Two of these, facing each other, form the axle of a fork joint in a robot arm. Measure from the joint's middle plane.

The fork's cheek runs from 69 to 105 mm and has a 90 mm bore. Its outer face has eight M10 threads on a 122 mm circle, at 30° steps except at 0, 90, 180 and 270°, where it is plain. A shim of about 0.5 mm goes on that face. Inside sits a tapered roller bearing, 65 mm bore, from 26 to 49 mm, whose thrust pushes outward. A lip seal for an 80 mm shaft runs between 51 and 61 mm.

At 14 mm the part meets a 64 mm spacer with a 36 mm spigot, 10 mm long. An M20 screw along the axis pulls both trunnions onto it with 170 kN; its head is 30 mm across and 20 high. The screw is 200 mm long and ends in a nut in the other trunnion, 30 mm across flats and 18 high. Neither head, nut nor screw end may stand out.

Radial load is up to 45 kN, to and fro. The joint must come apart for service, though the bore fits closely. Yearly need: 2,400.

One stepped piece has to carry a bearing, a seal and a clamped joint. At 2,400 a year a drop forging in 42CrMo4 saves much of the turning between a 65 mm journal and a 146 mm flange.

The diameters step up outward: 65 mm journal, 80 mm seal land, 90 mm spigot. The step at 49 mm takes the bearing's thrust. Journal, seal land and spigot are ground. The journal has 0.01 mm play, so the bearing stays centred and still draws off.

At the cheek's inner face 45 kN × 31.5 mm = 1,420 N·m bends the 80 mm section by about 28 MPa.

The flange is 12 mm thick. Eight of the twelve places on its circle are clearance holes for M10 screws; the other four are tapped M10, to jack the trunnion out. A dish 32 mm deep hides the M20 head or, in the other trunnion, the nut and the screw's end, which stands 200 − 2 × 85.5 = 29 mm above the dish's floor. At the inner end a 36 mm bore, 12 mm deep, takes the spacer's spigot with 2 mm to spare, so the faces meet first.

CAD program (build123d, mm):

```python
"""Trunnion."""

import math
from typing import NamedTuple
from build123d import *

DRAFT = 1.5
LEAD_IN = 1
SLIP = 0.04
GROUND_SLIP = 0.01  # play of a ground journal that is drawn out for service (g6)
DOWEL_FLOAT = 2  # the second dowel of a pair stands in a slot that is so much longer than wide, and points at the first
PORT = 16.66
PITCH = {3: 0.5, 4: 0.7, 5: 0.8, 6: 1, 8: 1.25, 10: 1.5, 12: 1.75, 16: 2, 20: 2.5, 24: 3, PORT: 1.337}  # ISO 261
CLEARANCE = {3: 3.4, 4: 4.5, 5: 5.5, 6: 6.6, 8: 9, 10: 11, 12: 13.5, 16: 17.5, 20: 22}  # ISO 273
DRILL_POINT = 140


class Bolts(NamedTuple):
    m: int
    count: int
    circle: float
    start: float = 0

    @property
    def spots(self):
        return [polar(self.circle / 2, self.start + 360 * k / self.count) for k in range(self.count)]


class Ring(NamedTuple):
    """A bearing or a lip seal."""
    bore: float
    d: float
    width: float


class Pivot(NamedTuple):
    """A tongue with two opposed tapered roller bearings, between the trunnions of a fork."""
    bearing: Ring
    seal: Ring
    shoulder: float  # from the middle to the back of each cup
    rib: float  # the bore between the cups: the bearing's abutment diameter, which clears its cage
    eye_r: float
    spigot: float
    flange: float
    screws: Bolts
    jacks: Bolts  # tapped in the trunnion, to draw it out

    @property
    def screw_spots(self):
        return [s for s in self.screws.spots if all(math.dist(s, jack) > 1 for jack in self.jacks.spots)]


FORK_IN = 69
FORK_OUT = 105
EYE_R = 76
PIVOT = Pivot(Ring(65, 100, 23), Ring(80, 100, 10), 26, 91, EYE_R, 90, 146, Bolts(10, 12, 122), Bolts(10, 4, 122))  # ISO 355 32013
TIE_SCREW = (20, 200)
TRUNNION_TIP = 14
SPACER_SPIGOT = (36, 10)
SHIM_T = 0.5
TRUNNION_FLANGE_T, DISH = 12, (76, 56, 32)


def polar(r, angle, about=(0, 0)):
    return (about[0] + r * math.cos(math.radians(angle)), about[1] + r * math.sin(math.radians(angle)))


def both(v):
    return (-v, v)


def facing(origin, way, along=None):
    """A plane whose Z is way."""
    return Plane(origin, x_dir=along or ((0, 1, 0) if way[0] else (1, 0, 0)), z_dir=way)


def up(z, at=(0, 0), turn=0):
    return facing((*at, z), (0, 0, 1), (*polar(1, turn), 0))


def belt(wheels):
    """The way anticlockwise round wheels (x, y, r), where a negative r is a hollow: each wheel, where its arc starts, the arc's angle, and the straight after it."""
    if len(wheels) == 1:
        return [(wheels[0], 0, 360, 0)]
    pairs = [(a, b, math.dist(a[:2], b[:2])) for a, b in zip(wheels, wheels[1:] + wheels[:1])]
    ends = [math.degrees(math.atan2(b[1] - a[1], b[0] - a[0]) - math.acos((a[2] - b[2]) / gap)) for a, b, gap in pairs]
    return [(a, start, (end - start) % math.copysign(360, a[2]), math.sqrt(gap ** 2 - (a[2] - b[2]) ** 2)) for (a, b, gap), start, end in zip(pairs, ends[-1:] + ends, ends)]


def slot(x, y, length, height):
    return [(x + s * (length - height) / 2, y, height / 2) for s in both(1)]


def slab(wheels, z0, z1, parting, edges=(0, 0), draft=DRAFT):
    """A cast plate from z0 to z1 whose outline at parting is a belt round the wheels; it leans in from there, and has rounded edges."""
    flank = [(-abs(z - parting) * math.tan(math.radians(draft)), z) for z in sorted({z0, z1, min(max(parting, z0), z1)})]
    for k, r in zip((0, -1), edges):
        flank[k] += (r,) * bool(r)
    flank = [e for e in half_section([(-999, z0), *flank, (-999, z1)]).edges() if e.center().X > -100]
    faces = []
    for (x, y, r), start, sweep, run in belt(wheels):
        faces += [Face.revolve(e.moved(Pos(r, 0)), abs(sweep), Axis((0, 0, 0), (0, 0, r))).moved(up(0, (x, y), start).location) for e in flank]
        faces += [Face.extrude(e.moved(up(0, polar(r, start + sweep, (x, y)), start + sweep).location), (*polar(run, start + sweep + 90), 0)) for e in flank if run]
    rims = [[e for f in faces for e in f.edges() if abs(e.center().Z - z) < 1e-4] for z in (z0, z1)]
    return Solid(Shell(faces + [Face(Wire(rim)) for rim in rims]))


def half_section(profile):
    """The face on XZ inside points (r, z), or (r, z, corner radius)."""
    face = Face(Wire.make_polygon([(p[0], 0, p[1]) for p in profile]))
    for r, z, radius in (p for p in profile if len(p) == 3):
        face = face.fillet_2d(radius, [face.vertices().sort_by_distance((r, 0, z))[0]])
    return face


def spun(profile, on=Plane.XY):
    return Solid.revolve(half_section(profile), 360, Axis.Z).moved(on.location)


def peg(d, z0, z1, at=(0, 0), on=Plane.XY):
    return Solid.make_cylinder(d / 2, z1 - z0, up(z0, at)).moved(on.location)


def brick(xs, ys, zs):
    return Solid.make_box(xs[1] - xs[0], ys[1] - ys[0], zs[1] - zs[0], up(zs[0], (xs[0], ys[0])))


def row_at(rows, x):
    """The row at x, on curves that pass through the given rows and never overshoot them."""
    rates = [[(v - u) / (b[0] - a[0]) for u, v in zip(a, b)] for a, b in zip(rows, rows[1:])]
    slopes = [rates[0], *([2 * p * q / (p + q) if p * q > 0 else 0 for p, q in zip(a, b)] for a, b in zip(rates, rates[1:])), rates[-1]]
    k = max(i for i in range(len(rows) - 1) if i == 0 or rows[i][0] <= x)
    h = rows[k + 1][0] - rows[k][0]
    t = (x - rows[k][0]) / h
    return [(1 + 2 * t) * (1 - t) ** 2 * a + t * (1 - t) ** 2 * h * p + t * t * (3 - 2 * t) * b + t * t * (t - 1) * h * q
            for a, b, p, q in zip(rows[k], rows[k + 1], slopes[k], slopes[k + 1])]


def inside(rows, wall, x0, x1):
    """The rows of the room that leaves a wall, from x0 to x1."""
    room = []
    for x in (x0, *(r[0] for r in rows if x0 + 30 < r[0] < x1 - 30), x1):
        here, ahead = row_at(rows, x), row_at(rows, x + 1)
        room.append((x, *(here[i] + wall * math.hypot(1, ahead[i] - here[i]) * (1 if i % 2 else -1) for i in range(1, 5)), max(here[5] - wall, 10)))
    return room


class Cut(NamedTuple):
    """A machined feature at spots of a plane whose Z points out of the metal."""
    kind: str
    on: Plane
    d: float
    depth: float
    spots: list = [(0, 0)]
    free: float = 0  # the diameter that is open already, over the whole depth
    floor: float = 0  # the diameter at which a seat's floor begins
    thread: float = 0  # length of a thread
    fit: bool = False
    in_line: bool = False  # finished in one holding with the others on its axis; in iron they are ground, as most are too wide for the boring head
    point: float = DRILL_POINT


def drilled(on, d, depth, spots=((0, 0),)):
    return Cut("drill", on, d, depth, list(spots))


def slot_outline(cut):
    return slot(0, 0, cut.d + DOWEL_FLOAT, cut.d)


def tapped(on, m, thread, spots=((0, 0),), depth=None):
    return Cut("tap", on, m, depth or thread + 3 * PITCH[m], list(spots), thread=thread)


def pilot(cut):
    """Diameter and full depth of the drill that opens a hole."""
    if cut.kind == "tap":
        return round(cut.d - PITCH[cut.d], 1), cut.depth
    return (cut.d - 0.3, cut.depth + 0.5) if cut.kind == "ream" else (cut.d, cut.depth)


def point_length(d, angle=DRILL_POINT):
    return d / 2 / math.tan(math.radians(angle / 2))


def swarf(cut):
    """What one feature takes away, about its own origin."""
    if cut.kind == "face":
        return brick(both(cut.d[0] / 2), both(cut.d[1] / 2), (0, cut.depth + 1)) if isinstance(cut.d, tuple) else peg(cut.d, 0, cut.depth + 1)
    r = cut.d / 2
    if cut.kind == "slot":
        mouth = slab(slot_outline(cut._replace(d=cut.d + 4 * LEAD_IN)), -LEAD_IN, LEAD_IN, LEAD_IN, draft=45)
        return Solid.extrude(outline_face(slot_outline(cut)), (0, 0, -cut.depth)).fuse(mouth)
    if cut.kind in ("seat", "sink"):
        mouth = [(r, -LEAD_IN), (r + LEAD_IN + 0.5, 0.5)] if cut.fit else [(r, 0.5)]
        return spun([(0, -cut.depth), (r, -cut.depth), *mouth, (0, 0.5)])
    d, depth = pilot(cut)
    wide = {"tap": cut.thread, "ream": cut.depth}.get(cut.kind)
    return spun([(0, -depth - point_length(d, cut.point)), (d / 2, -depth), *([(d / 2, -wide), (r, -wide)] if wide else []), (r, 0.5), (0, 0.5)])


def machine(cuts):
    """Takes the features out of the piece that is being built."""
    add([swarf(c).moved(c.on.location * Pos(*s)) for c in cuts for s in c.spots], mode=Mode.SUBTRACT)


class Turned(NamedTuple):
    """Outside and inside as points (diameter, z), both with z rising."""
    outside: list
    inside: list = []
    edge: float = 0.8

    @property
    def profile(self):
        """Points (r, z) up the outside and down the inside, with every square outer corner chamfered."""
        inside = self.inside or [(0, self.outside[0][1]), (0, self.outside[-1][1])]
        points, profile = [Vector(d / 2, z) for d, z in (*self.outside, *inside[::-1])], []
        for before, here, after in zip(points[-1:] + points, points, points[1:] + points[:1]):
            a, b = (before - here).normalized(), (after - here).normalized()
            profile += [here + a * self.edge, here + b * self.edge] if here.X and b.cross(a).Z > 0.99 else [here]
        return [(round(p.X, 3), round(p.Y, 3)) for p in profile]


def lands(z, *rest):
    """Points (diameter, z) of lands (diameter, to z) that follow each other from z."""
    starts = [z, *(end for _, end in rest)]
    return [(d, at) for (d, end), start in zip(rest, starts) for at in (start, end)]


TRUNNION_FACE = up(FORK_OUT + SHIM_T + TRUNNION_FLANGE_T)
DISH_FLOOR = TRUNNION_FACE.offset(-DISH[2])


def trunnion_lands(pivot):
    """Journal (g6), seal land and spigot, which are ground."""
    return (pivot.bearing.bore - GROUND_SLIP, pivot.shoulder + pivot.bearing.width), (pivot.seal.bore, FORK_IN + 3), (pivot.spigot - SLIP, FORK_OUT + SHIM_T)


def trunnion_shape(pivot):
    floor, top = DISH_FLOOR.origin.Z, TRUNNION_FACE.origin.Z
    inside = [*lands(TRUNNION_TIP, (SPACER_SPIGOT[0], TRUNNION_TIP + SPACER_SPIGOT[1] + 2), (0, floor)), (DISH[1], floor), (DISH[0], top)]
    return Turned(lands(TRUNNION_TIP, *trunnion_lands(pivot), (pivot.flange, top)), inside, LEAD_IN)


def trunnion_cuts(pivot):
    return [drilled(TRUNNION_FACE, CLEARANCE[pivot.screws.m], TRUNNION_FLANGE_T + 1, pivot.screw_spots), tapped(TRUNNION_FACE, pivot.jacks.m, TRUNNION_FLANGE_T + 3, pivot.jacks.spots),
            drilled(DISH_FLOOR, CLEARANCE[TIE_SCREW[0]], DISH_FLOOR.origin.Z - TRUNNION_TIP - SPACER_SPIGOT[1])]


def outline_face(wheels):
    if len(wheels) == 1:
        return Face(Wire.make_circle(wheels[0][2], up(0, wheels[0][:2])))
    edges = []
    for (x, y, r), start, sweep, run in belt(wheels):
        arc = [polar(r, start + sweep * t, (x, y)) for t in (0, 0.5, 1)]
        edges += [Edge.make_three_point_arc(*arc), Edge.make_line(arc[-1], polar(run, start + sweep + 90, arc[-1]))]
    return Face(Wire(edges))


shape = trunnion_shape(PIVOT)
cuts = trunnion_cuts(PIVOT)

with BuildPart() as piece:
    revolve(half_section(shape.profile), Axis.Z)
    if cuts:
        machine(cuts)

result = piece.part
```
